One hand dial sets the hip width of an exoskeleton by moving two flat arms apart. Each arm needs a toothed bar, and one shape should serve both arms. Measure from the arm's inner end, outward, and from the slide's centreline.

- The dial's pinion has 18 teeth of module 0.8 and sits on the centreline.
- It meets one bar from 80 to 142 mm inboard of the arm's end, and the other from 17 to 78 mm outboard.
- The arm has M4 threads 12 and 102 mm outboard, 14 mm off the centreline.
- There are 7 mm between the arm's face and a fixed plate. A guide begins 20 mm off the centreline.
- Each arm's guide is 50 mm long and leaves the arm 0.1 mm of play across its thickness. At the narrowest setting it begins 61 mm outboard, and the other arm reaches to 150 mm inboard.
- The inboard part passes over the other arm, which lies in the same plane, and must not rub on it.
- Hand setting only, up to 2 N m at the pinion. Separate clamps hold the arms.
- 200 a year.

One bar can serve both arms if its teeth cover both contact zones. I make it 270 mm long, from 158 inboard to 112 outboard, with teeth running about 10 mm past each zone.

The pinion's pitch radius is 7.2 mm, so 2 N m gives 280 N if one arm is stuck. On 6.1 mm of shared tooth width that is roughly 118 MPa at the root, easy for 7075. The bar is milled from flat stock, toothed, and hard anodised against wear.

It is 6.8 mm thick, which leaves 0.2 mm under the plate. The inboard length is relieved by 0.7 mm on the arm side, while the outboard length sits flat on its own arm. A relief of 0.3 mm would clear the other arm only while both lie true. The guide's play lets an arm tilt by 0.1 in 50 mm, so at the narrowest setting the bar can dip 0.05 + 211 × 0.1 / 50 = 0.47 mm at the other arm's far end, which can itself rise 0.12 mm. Together that is 0.6 mm, twice what 0.3 mm would allow; 0.7 mm still leaves 0.1 mm between them. Both M4 heads are countersunk because the plate is so close.

The part in CadQuery (millimetres):

```python
"""Rack."""

import math
import cadquery as cq

WIDTH_SET = 57
SLIDE_PLAY = 0.05
CLEAR = {3: 3.4, 4: 4.5, 5: 5.5, 6: 6.6, 8: 9}
SUNK_HEAD = 2.24  # ISO 10642, times the thread
BACKLASH = 0.05
BEAM_HIGH = 42
BEAM_WALL = 8
BEAM_Z = (202, 207.5, 222)
SIDE_ARM_Z = (208, 215)
LINER_X = (20, BEAM_HIGH - BEAM_WALL)
RACK_M = 0.8
DIAL_TEETH = 18
RACK_Y = (-100, 170)
RACK_RELIEF = 0.7  # bar and other arm come 0.6 closer when both tilt in their guides
RACK_SCREWS = [(14, 70), (14, 160)]
RACK_PITCH_LINE, RACK_Z = RACK_M * DIAL_TEETH / 2, (SIDE_ARM_Z[1], BEAM_Z[2] - 0.2)

SIDE_ARM_START = WIDTH_SET + 1
RACK_GAPS = [k * math.pi * RACK_M for k in range(-38, 59)]


def make_rack():
    """Screwed to its side arm; its free end is relieved to pass over the other.
    The arm's inner end is at y = 58, with +Y outward; x = 0 is the slide's centreline, and z = 215 the arm's face."""
    front, back = RACK_Z
    x0, x1 = RACK_PITCH_LINE - RACK_M, LINER_X[0] - 2 * SLIDE_PLAY
    y0, y1 = RACK_Y
    rack = (
        cq.Workplane("XY", origin=(x0, y0, front))
        .box(x1 - x0, y1 - y0, back - front, centered=False)
        .edges("|Z")
        .fillet(2)
    )
    relief = cq.Workplane("XY", origin=(0, y0, front)).box(
        BEAM_HIGH, SIDE_ARM_START - y0, RACK_RELIEF, centered=False
    )
    rack = (
        rack.cut(relief)
        .copyWorkplane(cq.Workplane("XY", origin=(0, 0, back)))
        .pushPoints(RACK_SCREWS)
        .cskHole(CLEAR[4], SUNK_HEAD * 4, 90)
    )

    (xa, ya), (xb, yb) = [
        (RACK_PITCH_LINE + deep * RACK_M, math.pi * RACK_M / 4 + BACKLASH - deep * RACK_M * math.tan(math.radians(20)))
        for deep in (-1.1, 1.25)
    ]
    gaps = (
        cq.Sketch()
        .push([(0, y) for y in RACK_GAPS])
        .polygon([(xa, ya), (xa, -ya), (xb, -yb), (xb, yb), (xa, ya)])
    )
    return rack.cut(cq.Workplane("XY", origin=(0, 0, front)).placeSketch(gaps).extrude(back - front))


result = make_rack()
```
